A 40 cm fan needs a propeller that turns clockwise, seen from the front, at 1,250 rpm and blows forward. It must come off by hand for cleaning. The shaft is 8 mm with a 3 mm cross pin, 16 mm long, whose axis is the datum. A left-hand M8 spinner of 38 mm diameter clamps the hub against the pin from 56 mm ahead. Guard ribs lie 17.5 mm behind the datum out to 176 mm radius and curve forward beyond that. The front guard is 71 mm ahead out to 184 mm radius and curves back beyond that, and nothing may pass 211 mm radius. Keep about 10 mm from the guards at speed. The motor draws 50 W, so the torque stays below 0.4 N m. Rooms reach 40 °C. 100,000 are made a year.

One moulding of three blades and hub needs no joints that could loosen or upset the balance. SAN is stiff and glossy and wipes clean. Each blade spans less than 120° everywhere, so the blades never overlap and the mould parts along their edges.

The blades sweep 200 mm radius and thin from 3.2 mm at the root to 2 mm at the tip, measured along the shaft, which keeps the outer mass low. Square to its face, the sloping root is about 2.7 mm thick. Roots are the critical place, so they flare by 2 mm on each face over the last 6.5 mm into the hub. The stress there is estimated at 10 MPa, still to be tested.

The hub is a 70 mm cup with walls of 2.4 mm at the front, which the draft thins to about 2 mm at the open edge. A central boss is reamed to 8.05 mm, and six ribs tie it to the wall, one near each leading edge and one between each pair. A 3.2 mm slot across the boss drops over the pin and carries the torque. The hub's front face, 56 mm ahead of the pin, takes the spinner.

The model, in FreeCAD:

```python
"""Propeller. Z runs forward along the shaft; the cross pin's axis, the brief's datum, lies at Z = -27."""

from math import cos, radians, sin, tan
import FreeCAD as App
import Part
from FreeCAD import Vector

DRAFT = 1
LEAST_DRAFT = 0.6
PLAY = 0.2
CLOSE_PLAY = 0.05
SLOPE, LEAST_SLOPE = tan(radians(DRAFT)), tan(radians(LEAST_DRAFT))
BLADES = 3
SWEEP_R = 200
ROOT_T = 3.2
TIP_T = 2
BLADE_EDGE = [(31, 4), (36, 11), (43, 15.5), (55, 16), (70, 13.5), (100, 10), (133, 6), (162, 1.5), (176, 1), (184, 5), (190, 16), (196, 28), (199, 42), (200, 55),
              (197, 66), (190, 73), (174, 78.5), (148, 86), (118, 94.5), (90, 104), (66, 111.5), (30, 122)]  # radius, angle: leading root, tip, trailing root
BLADE_PITCH = [(0, -29, -31), (29, -19, -12), (58, -7, 10), (87, 6, 34), (116, 21, 60)]  # angle, Z at the hub, Z at the sweep
HUB_R, HUB_FRONT, HUB_BACK, HUB_WALL, HUB_BOSS_D, HUB_BOSS_END = 35, 29, -32, 2.4, 13.5, -30
BLEND_L, BLEND_H, HUB_RIB_T, HUB_RIB_TURN = 6.5, 2, 2.4, 24  # the roots blend into the hub, and a rib stands a little behind each leading edge
SHAFT_D, PIN_D, PIN_L, PIN_Z = 8, 3, 16, -27  # 8 mm fan shaft with M8 left-hand thread

ORIGIN, AXIS = Vector(0, 0, 0), Vector(0, 0, 1)


def polar(r, angle, z):
    return Vector(r * cos(radians(angle)), r * sin(radians(angle)), z)


def line(a, b):
    return Part.LineSegment(a, b).toShape()


def post(d, root, tip, slope=SLOPE):
    """A drafted round along Z, d across at its tip."""
    height = abs(tip - root)
    return Part.makeCone(d / 2 + height * slope, d / 2, height, Vector(0, 0, root), Vector(0, 0, tip - root))


def flank(tip, root, end):
    """A straight edge from tip to root, and the arc that runs on from it smoothly to end."""
    along = (root - tip).normalize()
    chord = end - root
    half = chord.Length / 2
    chord.normalize()
    middle = root + (along + chord) * (half / (1 + along.dot(chord)))
    return [line(tip, root), Part.Arc(root, middle, end).toShape()]


def blade_ramp(floor=None):
    """The twisted sheet that a blade is cut from; with floor, all that lies between its middle and that level."""
    inner, reach = HUB_R - (8 if floor else 1.5), SWEEP_R + 5
    sections = []
    for angle, at_hub, at_sweep in BLADE_PITCH:
        z0, z1, z2 = (at_hub + (at_sweep - at_hub) * (r - HUB_R) / (SWEEP_R - HUB_R) for r in (inner, inner + BLEND_L, reach))
        if floor:
            corners = [(inner, floor), (reach, floor), (reach, z2), (inner, z0), (inner, floor)]
            section = Part.makePolygon([polar(r, angle, z) for r, z in corners])
        else:
            upper, lower = (
                (
                    polar(reach, angle, z2 + side * TIP_T / 2),
                    polar(inner + BLEND_L, angle, z1 + side * ROOT_T / 2),
                    polar(inner, angle, z0 + side * (ROOT_T / 2 + BLEND_H)),
                )
                for side in (1, -1)
            )
            section = Part.Wire(
                flank(*upper)
                + [line(lower[2], upper[2])]
                + flank(*lower)[::-1]
                + [line(lower[0], upper[0])]
            )
        sections.append(section)
    return Part.makeLoft(sections, True, False, False, 8)


def blade():
    points = [polar(r, a, -80) for r, a in BLADE_EDGE]
    edge = Part.BSplineCurve()
    edge.interpolate(points)
    centre = Vector(0, 0, -80)
    outline = Part.Wire([edge.toShape(), line(points[-1], centre), line(centre, points[0])])
    return blade_ramp().common(Part.Face(outline).extrude(Vector(0, 0, 160)))


roof = HUB_FRONT - HUB_WALL
lean = (HUB_FRONT - HUB_BACK) * LEAST_SLOPE
# behind a blade the hub's draft runs the other way
pad_corners = [(HUB_R - 4, HUB_BACK), (HUB_R + PLAY, HUB_BACK), (HUB_R + PLAY + lean, HUB_FRONT), (HUB_R - 4, HUB_FRONT), (HUB_R - 4, HUB_BACK)]
pad = Part.Face(Part.makePolygon([polar(r, BLADE_EDGE[1][1], z) for r, z in pad_corners]))
pad = pad.revolve(ORIGIN, AXIS, 110).common(blade_ramp(HUB_BACK - 5))

p = Part.makeCone(HUB_R, HUB_R - lean, HUB_FRONT - HUB_BACK, Vector(0, 0, HUB_BACK))
p = p.makeFillet(3, [e for e in p.Edges if e.BoundBox.ZMin > HUB_FRONT - 0.1])
one_blade = blade()
for k in range(BLADES):
    turn = 360 * k / BLADES
    p = p.fuse(pad.rotated(ORIGIN, AXIS, turn))
    p = p.fuse(one_blade.rotated(ORIGIN, AXIS, turn))
p = p.cut(post(2 * (HUB_R - HUB_WALL - lean), HUB_BACK, roof))
p = p.fuse(post(HUB_BOSS_D, roof, HUB_BOSS_END, LEAST_SLOPE))

rib_mid, rib_l = (HUB_R + 4) / 2, HUB_R - 5.5
x0, x1, y1 = rib_mid - rib_l / 2, rib_mid + rib_l / 2, HUB_RIB_T / 2
inset = (roof - PIN_Z) * LEAST_SLOPE
rib = Part.makeWedge(
    x0, -roof, -y1, -y1 + inset, x0 + inset,
    x1, -PIN_Z, y1, y1 - inset, x1 - inset,
).rotated(ORIGIN, Vector(1, 0, 0), -90)  # the wedge narrows along Y, the rib towards the back
ribs = [rib.rotated(ORIGIN, AXIS, HUB_RIB_TURN + 360 * k / (2 * BLADES)) for k in range(2 * BLADES)]
p = p.multiFuse(ribs)
p = p.cut(Part.makeCylinder((SHAFT_D + CLOSE_PLAY) / 2, 2 * HUB_R, Vector(0, 0, -HUB_R)))

# drive slot for the cross pin
slot_r = (PIN_D + PLAY) / 2
slot_x, slot_z = -PIN_L / 2, PIN_Z + PIN_D / 2 - slot_r
slot_sides = Part.makePolygon([
    Vector(slot_x, slot_r, slot_z),
    Vector(slot_x, slot_r, HUB_BACK),
    Vector(slot_x, -slot_r, HUB_BACK),
    Vector(slot_x, -slot_r, slot_z),
])
slot_end = Part.Arc(
    Vector(slot_x, -slot_r, slot_z),
    Vector(slot_x, 0, slot_z + slot_r),
    Vector(slot_x, slot_r, slot_z),
).toShape()
slot = Part.Face(Part.Wire(slot_sides.Edges + [slot_end])).extrude(Vector(PIN_L, 0, 0))
p = p.cut(slot)

result = p.removeSplitter()
Part.show(result)
```
